- Task: keep the port side of a 7 kg floating pool robot from marking liners and tiles when it brushes past at up to 0.3 m/s.
- Heights are from the keel, y runs aft from mid-length, x outboard from the centre line; mm.
- Below it: the hull's rim at z 48, with a wall 2.5 thick. Its outer face bulges from x 216 at y −148 to 236 at y 150, and returns to 223 at y 252.
- The hull's outer wall has a three-cornered notch: from the rim at y −94 down to z 41 at y −91, and back up to the rim at y 10.5.
- Inside the hull: a foam float, which lies 0.5 mm from the wall up to z 40.
- Above it: the frame, whose recess has its ceiling at z 54.5 and runs from y −148.2 to 252.2. From y −94 to 15 a finger scoop sets the frame's wall 5 mm back, right above the strip. Screws draw hull and frame together until they meet at z 48.
- A guide wheel ahead of it reaches x 244 and should touch first.
- Sun, chlorinated or salt water.
- 20,000 a year.

A soft strip between two hard shells can be held by the joint itself. It is injection moulded in TPE, and needs no glue if the screws that close the joint clamp it. Hull and frame stop on each other, so a strip just as high as the recess, 6.5 mm from rim to ceiling, wouldn't be squeezed at all. It is therefore 6.8 mm high, for a squeeze of 0.3 mm.

Clamping alone could let a sideways drag pull it out. A rib therefore hangs 3 mm down behind the hull's wall, with 0.8 to 1.2 mm between them for easy laying. It is 2.8 mm thick at its root and thins toward its foot. Toward the front the wall leans in below the rim, and at the front end it would press about 0.2 mm into the foot of an upright rib, so the rib leans with it. Outside, a 1.5 mm lip covers the edge of the rim.

Along the notch a rib that ends at z 45 would fail: from y −92.5 to −33 the edge of a notch down to z 41 lies below its foot, so nothing would keep the strip from being pulled out, and under the scoop it isn't clamped either. There the rib's foot follows the notch's edge, 3 mm below it. Under a notch down to z 41 the float would leave it a hold of only 0.5 mm. The hull's designer is therefore asked to end the notch at z 43.5, 2.5 mm higher, and to leave its ends on the rim where they are; wedge and rib are drawn to suit. The rib's lowest point lies at z 40.5, where it is 2.1 mm thick and just clears the float.

The face is crowned: it stands 2.6 mm proud at mid-height and less at both edges. At its widest it reaches x 239, 5 mm short of the wheel, so the wheel meets a wall first when the robot runs along it. Once the stern is turned in by more than 0.8°, the strip does. A wedge on its lower edge fills the notch in the hull once that ends at z 43.5; in a notch down to z 41 it would leave a gap of up to 2.6 mm. It is moulded to the hull's curve and 400 mm long in y, 0.2 mm short of the recess at each end.

The part in build123d (millimetres):

```python
"""Port rubbing strip."""

from functools import cache
from build123d import *

WALL = 2.5
DRAFT = 1
SEAM_Z = 48  # where the hulls meet the frame
SEAM_OUTSIDE = [(149, -185), (151, -216), (162, -223), (174, -218), (196, -190), (219, -152), (230, -70), (236, 40), (237, 150), (235, 222), (222, 264), (185, 275), (153, 274)]
HULL_LINES = [  # port hull, from the cheek round stem, side and stern, and forward again along the channel
    (0, [(170, -66), (171, -80), (174, -84), (178, -82), (183, -70), (187, -44), (190, 0), (192, 60), (193, 135), (192, 190), (189, 213), (182, 218), (173, 215), (171, 195), (171, 130), (171, 40), (170, -30)]),
    (2, [(165, -112), (167, -127), (171, -132), (176, -129), (183, -116), (191, -88), (200, -36), (206, 46), (208, 140), (206, 202), (199, 231), (185, 237), (169, 234), (164, 210), (164, 130), (164, 14), (164, -68)]),
    (10, [(156, -160), (160, -182), (168, -188), (175, -183), (185, -164), (196, -130), (213, -62), (223, 40), (225, 148), (223, 213), (211, 248), (187, 257), (160, 254), (156, 222), (156, 130), (156, 0), (156, -108)]),
    (29, [(150, -181), (153, -209), (164, -216), (174, -211), (192, -186), (211, -148), (227, -70), (235, 40), (236, 150), (234, 221), (221, 263), (186, 273), (154, 272), (153, 231), (153, 130), (153, 0), (152, -120)]),
    (SEAM_Z, [*SEAM_OUTSIDE, (152, 232), (152, 130), (152, 0), (151, -120)])]
CHANNEL_X = 151.5  # half the width between the hulls
STRIP_Y, STRIP_H, STRIP_LIP, STRIP_PROUD, STRIP_IN = (-148, 252), 6.5, 1.5, 2.6, 6.5
STRIP_SQUEEZE = 0.3  # the strip is drawn unsqueezed, this much higher than its recess
STRIP_WEDGE = [(-94, SEAM_Z + 1), (-91, 43.5), (33, SEAM_Z + 1)]  # the strip widens under the scoop
HOOK_IN, HOOK_H, HOOK_TAPER = WALL + 1.2, 3, 1  # its rib behind the hull's wall; it thins downward, clear of the float


def level(z, line):
    return [Vector(x, y, z) for x, y in line]


def finer(ring):
    """The same line, steered by twice as many corners."""
    return [q for a, b, c in zip(ring[-1:] + ring, ring, ring[1:] + ring) for q in ((a + b * 6 + c) / 8, (b + c) / 2)]


def inset(rings, depth, flat=False):
    """The rings of a skin that lies depth further in. With flat, each corner keeps its height; those of the first and last ring always do."""
    rings, moved = [finer(ring) for ring in rings], []
    for k, ring in enumerate(rings):
        under, over, n = rings[max(k - 1, 0)], rings[min(k + 1, len(rings) - 1)], len(ring)
        moved.append([])
        for i, p in enumerate(ring):
            out = (ring[(i + 1) % n] - ring[i - 1]).cross(over[i] - under[i]).normalized()
            across = Vector(out.X, out.Y)
            way = across / (across.length * max(across.length, 0.4)) if flat else across if k in (0, len(rings) - 1) else out
            moved[-1].append(p - way * depth)
    return moved


def raised(ring, by):
    return [p + Vector(0, 0, by) for p in ring]


def closed(ring):
    """The line that a ring steers. It starts near the ring's end, out of sight."""
    ring = ring[-len(ring) // 9:] + ring[:-len(ring) // 9]
    return Wire(Edge.make_bspline(ring, range(len(ring) + 1), 3, periodic=True))


def seam_ring(z, depth):
    """The port hull's rim, moved in by depth and set at the height z."""
    rim = level(z, HULL_LINES[-1][1])
    return inset([rim, raised(rim, 1)], depth, flat=True)[0]


def wall_ring(z, depth):
    """The same, but below the seam it leans in with the hull's wall."""
    share = (SEAM_Z - z) / (SEAM_Z - HULL_LINES[-2][0])
    ring = [p + (q - p) * share for p, q in zip(level(*HULL_LINES[-1]), level(*HULL_LINES[-2]))]
    return inset([ring, raised(ring, 1)], depth, flat=True)[0]


def drafted(sketch, z0, z1, draft=DRAFT):
    """The sketch at the height z0, drawn up or down to z1 with draft."""
    faces = [Pos(0, 0, z0) * (face if face.normal_at().Z * (z1 - z0) > 0 else -face) for face in sketch.faces()]
    return Part([Solid.extrude_taper(face, (0, 0, z1 - z0), draft) if draft else Solid.extrude(face, (0, 0, z1 - z0)) for face in faces])


def block(xs, ys, r, z0, z1, draft=DRAFT):
    """A drafted block between those x and y, with corners of radius r."""
    with BuildSketch() as outline:
        with Locations((sum(xs) / 2, sum(ys) / 2)):
            RectangleRounded(abs(xs[1] - xs[0]), abs(ys[1] - ys[0]), r) if r else Rectangle(abs(xs[1] - xs[0]), abs(ys[1] - ys[0]))
    return drafted(outline.sketch, z0, z1, draft)


def across(outline, x0, x1):
    """An outline in y and z, drawn along x."""
    return Solid.extrude(Face(Wire.make_polygon([(x0, y, z) for y, z in outline])), (x1 - x0, 0, 0))


def seam_prism(depth, z0, z1):
    return Solid.extrude(Face(closed(seam_ring(z0, depth))), (0, 0, z1 - z0))


@cache
def make_port_strip():
    """The rubbing strip that the hull's screws clamp in the seam."""
    low, top = SEAM_Z - 10, SEAM_Z + STRIP_H + STRIP_SQUEEZE
    with BuildPart() as strip:
        add(Solid.make_loft([closed(seam_ring(z, -proud)) for z, proud in ((SEAM_Z - STRIP_LIP, 1.6), ((SEAM_Z - STRIP_LIP + top) / 2, STRIP_PROUD), (top, 1))]))
        add(seam_prism(-0.1, low, SEAM_Z), mode=Mode.SUBTRACT)
        add(seam_prism(1.6, low, SEAM_Z + 2) & across([(y, z + 0.1) for y, z in STRIP_WEDGE], CHANNEL_X + 50, 250))
        # the rib leans with the wall, and its foot follows the rim and the notch's edge
        foot = SEAM_Z - HOOK_H
        reach = across([(-250, foot), (300, foot), (300, SEAM_Z + 2), (-250, SEAM_Z + 2)], CHANNEL_X, 250) + across([(y, z - HOOK_H) for y, z in STRIP_WEDGE], CHANNEL_X, 250)
        add(reach & Solid.make_loft([closed(wall_ring(z, HOOK_IN)) for z in (low, SEAM_Z + 1)]))
        add(Solid.make_loft([closed(ring) for ring in (wall_ring(low - 1, STRIP_IN - HOOK_TAPER), seam_ring(SEAM_Z, STRIP_IN), seam_ring(top + 1, STRIP_IN))], ruled=True), mode=Mode.SUBTRACT)
        add(block((CHANNEL_X + 52, 248), STRIP_Y, 0, low, top + 1, 0), mode=Mode.INTERSECT)
    return strip.part


result = make_port_strip()
```
